A robot's flipper is a 6 mm aluminium plate, swung by a shaft with a 15 mm square end. The plate alone is too thin to grip that square. This part joins the two.

All positions are along the shaft, outward from the shoulder where its square begins.

- The square is 21.6 mm long, on a 20 mm round shaft.
- The plate lies from 16 to 22 mm. Its eye may have any shape. A cap, 40 mm in diameter, is screwed to the shaft's end and presses on the plate's outer face.
- At −1 mm, a hub that doesn't turn with the shaft ends. A shim of 23.5 mm outside diameter fills the gap, against the inner ring of the hub's bearing.
- Up to 8.2 mm, turning screws and washers leave a free radius of 19.5 mm.
- One flipper may take 85 N m, in both directions, without working loose.
- Yearly need: 600.

The plate covers only 5.6 mm of the square. Gripping all 21.6 mm instead brings the pressure from 85 N m down to an estimated 68 MPa; on the plate alone it would be 3.9 times that, about 262 MPa. So the boss reaches inward from the plate to the shaft's shoulder.

It is turned from 7075. Its body is 30 mm in diameter, well inside the turning washers. A 23.5 mm nose, no wider than the shim, keeps clear of the hub. A flange of 40 × 3 mm backs the plate, opposite the cap.

In the plate, the boss is a 28 mm square with rounded corners, pressed into a matching eye, so torque passes by shape. It ends 0.4 mm below the plate's face, so the cap clamps the plate against the flange. A bevel on its corners leads it in.

A 15.5 mm pilot bore lets the inner square be broached with only its corners to cut.

The model, in FreeCAD:

```python
"""Flipper boss. Pressed into the plate, it reaches inward to the shaft's shoulder and grips 21.6 mm of the shaft's square: 68 MPa at 85 N m.
Z points outward along the shaft, from the middle of the robot; the shaft's shoulder is at Z = 178."""

import FreeCAD as App
import Part
from FreeCAD import Vector

FLIPPER_PLATE_X = 194
FLIPPER_PLATE_T = 6
FLIPPER_SQUARE = 15
BOSS_SQUARE = 28
BOSS_D = 30
BOSS_FLANGE = (40, 3)
SHIM_T = 0.9  # behind each boss; picked at assembly, so that it keeps END_PLAY with the cap's screw tight
HUB_END = 177
SQUARE_R = 3
END_GAP = 0.4  # a shaft ends so far inside what its screw clamps
LEAD_IN = 0.5
END_PLAY = 0.1
Z = Vector(0, 0, 1)


def turned(*profile):
    """Revolves corners (radius, length along the axis)."""
    points = [Vector(r, 0, z) for r, z in profile]
    return Part.Face(Part.makePolygon(points + points[:1])).revolve(Vector(0, 0, 0), Z, 360)


def square_bar(across, low, high):
    return Part.makeBox(across, across, high - low, Vector(-across / 2, -across / 2, low))


BOSS_X = (HUB_END + SHIM_T + END_PLAY, FLIPPER_PLATE_X + FLIPPER_PLATE_T - END_GAP)
BOSS_PILOT = FLIPPER_SQUARE + 0.5

(start, end), (flange_d, flange_t) = BOSS_X, BOSS_FLANGE

body = turned(
    (0, start),
    (23.5 / 2 - LEAD_IN, start),
    (23.5 / 2, start + LEAD_IN),
    (23.5 / 2, start + 1),
    (BOSS_D / 2, start + 1),
    (BOSS_D / 2, FLIPPER_PLATE_X - flange_t),
    (flange_d / 2, FLIPPER_PLATE_X - flange_t),
    (flange_d / 2, FLIPPER_PLATE_X - LEAD_IN),
    (flange_d / 2 - LEAD_IN, FLIPPER_PLATE_X),
    (0, FLIPPER_PLATE_X),
)

square = square_bar(BOSS_SQUARE, FLIPPER_PLATE_X, end)
square = square.makeFillet(SQUARE_R, [e for e in square.Edges if e.BoundBox.ZLength > 1])
body = body.fuse(square).removeSplitter()

body = body.cut(turned((BOSS_SQUARE / 2 - LEAD_IN, end), (flange_d / 2, end), (flange_d / 2, end - 1.5)))

pilot = turned(
    (0, start),
    (BOSS_PILOT / 2 + LEAD_IN, start),
    (BOSS_PILOT / 2, start + LEAD_IN),
    (BOSS_PILOT / 2, end - LEAD_IN),
    (BOSS_PILOT / 2 + LEAD_IN, end),
    (0, end),
)
pilot.rotate(Vector(0, 0, 0), Z, 45)  # the seam goes into a corner of the square
body = body.cut(pilot)
body = body.cut(square_bar(FLIPPER_SQUARE, start, end))

result = body.removeSplitter()
Part.show(result)
```
